A drone's tube dispenser stands on two upright end plates, and along each side a spacer near the ground must hold their feet apart and parallel. The plates' inner faces are 568 mm apart, and each has a 3.2 mm screw hole on the spacer's axis, 14 mm above the ground. On rough headlands a ridge or cane stump can put half of the 16.2 kg machine, 80 N, on the middle of one spacer, in dew and dust; 50 are needed a year, and every gram flies.

The worst case is a beam 568 mm long with 80 N in the middle: 80 x 568 / 4 = 11.4 N m. A tube of 10 mm with a 1 mm wall has a section modulus of 58 mm³, so it sees 196 MPa. That suits 7075-T6 with room to spare for a light bump, while 6061-T6 would leave little.

The tube weighs about 45 g, where a solid bar of the same size would weigh 125 g. With a radius of 5 mm, it clears flat ground by 9 mm.

It is sawn square from drawn tube to 568 mm, so its end faces set the distance between the plates. The 8 mm bore takes a bonded, tapped insert at each end for the plate screws, and the tube itself needs no cross-hole. Anodising protects it from dew and scratches.

CAD program (CadQuery, mm):

```python
"""Foot tube."""

import cadquery as cq

HALF = 284  # inner face of each end plate from the middle
FOOT_D = 10
TUBE_WALL = 1
diameter = FOOT_D
length = 2 * HALF

result = (
    cq.Workplane("XZ")
    .circle(diameter / 2)
    .circle(diameter / 2 - TUBE_WALL)
    .extrude(length / 2, both=True)
)
```
